- Keeps the knuckle end of an open-palm exercise glove down on the hand. It passes between ring and little finger and closes on the wrist flap.
- Datum: beside the middle knuckle, on the glove's back; x to the fingertips, y to the thumb, z out of the back of the hand. The outer face follows (-34, -32.5, -4), (-14, -31.5, -4), (19, -37, -19), (6, -32.5, -35), (-58, -28, -61) and (-97, -32, -56).
- The first 20 mm lies under the hand panel and along its edge, and is sewn there.
- The free end carries a hook patch, 20 × 9 mm, centred 14 mm from the tip.
- A carer pulls it snug with 10 N.
- It must not force the two fingers apart or fill the palm.
- 50,000 a year, washable.

The web between two fingers decides the width. The strap is only 6 mm wide from its root through the web, and widens across the palm to 14 mm, which leaves 2.5 mm beside the hook patch for stitching.

Die-cut neoprene with a jersey face, 1.5 mm thick, turns tightly round the web and is soft at its edges. At 10 N the waist sees 10 / (6 × 1.5) = 1.1 MPa, which should be tried on the chosen cloth.

Laid flat it is about 180 mm long, with slight bends in plan so that it follows the path without twisting. The tip is rounded, leaving no corner to catch and peel. Gentle radii join the narrow and wide parts.

The part in FreeCAD (millimetres):

```python
"""Short palm strap."""

import math

import FreeCAD as App
import Part
from FreeCAD import Vector

CLOTH = 2
THIN = 1.5
HOOK = 2
PALM_STRAP_W = 14
PALM_STRAP_WAIST = 6
PALM = ((-115, 0, -46), (-0.13, 0, -1))


def facing(spot, x_dir, normal):
    """A placement at the spot, with its x and z axes along the ways given."""
    return App.Placement(spot, App.Rotation(x_dir, normal.cross(x_dir), normal, "ZXY"))


def pattern(corners):
    """The face within corners (x, y, radius)."""
    spots, edges, ends = [Vector(x, y, 0) for x, y, _ in corners], [], []
    for k, (_, _, radius) in enumerate(corners):
        here = spots[k]
        back = (spots[k - 1] - here).normalize()
        on = (spots[(k + 1) % len(spots)] - here).normalize()
        half = back.getAngle(on) / 2
        reach = radius / math.tan(half)
        middle = here + (back + on).normalize() * (radius / math.sin(half) - radius)
        ends.append((here + back * reach, middle, here + on * reach))
    for k, (start, middle, end) in enumerate(ends):
        edges.append(Part.LineSegment(ends[k - 1][2], start).toShape())
        edges.append(Part.Arc(start, middle, end).toShape())
    return Part.Face(Part.Wire(edges))


class Drape:
    """Cloth whose outer face lies on a row of planes, and rolls from each to the next."""

    def __init__(self, planes, radii, thickness):
        self.thickness, self.sides, self.rolls = thickness, [planes[0]], []
        for a, b, radius in zip(planes, planes[1:], radii):
            a_normal = a.Rotation.multVec(Vector(0, 0, 1))
            b_normal = b.Rotation.multVec(Vector(0, 0, 1))
            along = a_normal.cross(b_normal).normalize()
            ahead, angle = along.cross(a_normal), math.degrees(a_normal.getAngle(b_normal))
            centre = a.Base - a_normal * radius
            centre = centre - ahead * (((centre - b.Base).dot(b_normal) + radius) / ahead.dot(b_normal))
            back = self.sides[-1].inverse()
            start = facing(back.multVec(centre + a_normal * radius), back.Rotation.multVec(ahead), Vector(0, 0, 1))
            self.rolls.append((start, angle, radius, (radius - thickness / 2) * math.radians(angle)))
            self.sides.append(self.rolled(len(self.rolls) - 1, 1))

    def rolled(self, k, share):
        """Where the flat lies at that share of roll k."""
        start, angle, radius, arc = self.rolls[k]
        turn = App.Placement(Vector(0, 0, -radius), App.Rotation(Vector(0, 1, 0), angle * share))
        shift = App.Placement(Vector(-arc * share, 0, radius), App.Rotation())
        return self.sides[k] * start * turn * shift * start.inverse()

    def flat(self, side, spot):
        """A point of the pattern, from its place over that side."""
        p = self.sides[side].inverse().multVec(spot)
        return Vector(round(p.x, 2), round(p.y, 2), 0)

    def span(self, k, share, face):
        """How far the pattern reaches along roll k, at that share of it."""
        start, _, _, arc = self.rolls[k]
        line = Part.makeLine(start.multVec(Vector(arc * share, -500, 0)), start.multVec(Vector(arc * share, 500, 0)))
        back = start.inverse()
        ends = [back.multVec(v.Point).y for v in line.common(face).Vertexes]
        return min(ends), max(ends)

    def solid(self, face):
        """The pattern, draped."""
        parts, rest, t = [], face, self.thickness
        for k, (start, angle, _, arc) in enumerate(self.rolls):
            before = Part.makeBox(1000, 1000, 1000, Vector(-1000, -500, -500)).transformed(start.toMatrix())
            after = Part.makeBox(1000, 1000, 1000, Vector(arc, -500, -500)).transformed(start.toMatrix())
            flat = rest.common(before).Faces[0]
            parts.append(flat.extrude(Vector(0, 0, -t)).transformed(self.sides[k].toMatrix()))
            steps, sections = 6 + int(abs(angle) / 20), []
            for i in range(steps + 1):
                x, (low, high) = arc * i / steps, self.span(k, i / steps, rest)
                place = self.rolled(k, i / steps) * start
                corners = [Vector(x, low, 0), Vector(x, high, 0), Vector(x, high, -t), Vector(x, low, -t)]
                spots = [place.multVec(c) for c in corners]
                sections.append(Part.makePolygon(spots + spots[:1]))
            parts.append(Part.makeLoft(sections, True, False, False, 8))
            rest = rest.common(after).Faces[0]
        parts.append(rest.extrude(Vector(0, 0, -t)).transformed(self.sides[-1].toMatrix()))
        # the faces where two parts meet are left out of the skin
        faces = [(f, f.CenterOfMass) for part in parts for f in part.Faces]
        skin = Part.makeCompound([f for f, here in faces if sum((here - there).Length < 1e-3 for _, there in faces) == 1])
        skin.sewShape()
        return Part.makeSolid(skin)


def strap_planes(path, normals):
    """A plane along each leg of the path, facing as nearly as it can the way given."""
    legs = [(b - a).normalize() for a, b in zip(path, path[1:])]
    return [facing(a, leg, (n - leg * leg.dot(n)).normalize()) for a, leg, n in zip(path, legs, normals)]


def strap_corners(drape, path, edges):
    """The pattern round a path; edges: half width and corner radius at each of its points."""
    line = [drape.flat(0, path[0])]
    for k, spot in enumerate(path[1:-1]):
        line.append((drape.flat(k, spot) + drape.flat(k + 1, spot)) * 0.5)
    line.append(drape.flat(len(path) - 2, path[-1]))
    legs = [(b - a).normalize() for a, b in zip(line, line[1:])]
    left, right = [], []
    for spot, a, b, (half_width, radius) in zip(line, legs[:1] + legs, legs + legs[-1:], edges):
        across = Vector(0, 0, 1).cross(a + b) * (1 / (1 + a.dot(b)))
        for side, reach in ((left, half_width), (right, -half_width)):
            p = spot + across * reach
            side.append((round(p.x, 2), round(p.y, 2), radius))
    return right + left[::-1]


PALM_NORMAL = Vector(*PALM[1]).normalize()
FLAP_SPOT = Vector(*PALM[0]) + PALM_NORMAL * (HOOK + CLOTH)


def on_flap(x, y, thickness):
    n, p = PALM_NORMAL, FLAP_SPOT + PALM_NORMAL * (HOOK + thickness)
    return Vector(x, y, p.z - (n.x * (x - p.x) + n.y * (y - p.y)) / n.z)


# from the knuckles, round the web between two fingers, and back across the palm
path = [
    Vector(-34, -32.5, -2 * CLOTH),
    Vector(-14, -31.5, -2 * CLOTH),
    Vector(19, -37, -19),
    Vector(6, -32.5, -35),
    on_flap(-58, -28, THIN),
    on_flap(-97, -32, THIN),
]
normals = [Vector(0, 0, 1), Vector(0.5, 0, 0.9), Vector(0.8, 0, -0.6), Vector(0.2, 0, -1), PALM_NORMAL]
w, waist = PALM_STRAP_W / 2, PALM_STRAP_WAIST / 2

drape = Drape(strap_planes(path, normals), (10, 7, 12, 20), THIN)
corners = strap_corners(drape, path, [(waist, 1), *[(waist, 15)] * 3, (w, 15), (w, w - 0.3)])

result = drape.solid(pattern(corners))
Part.show(result)
```
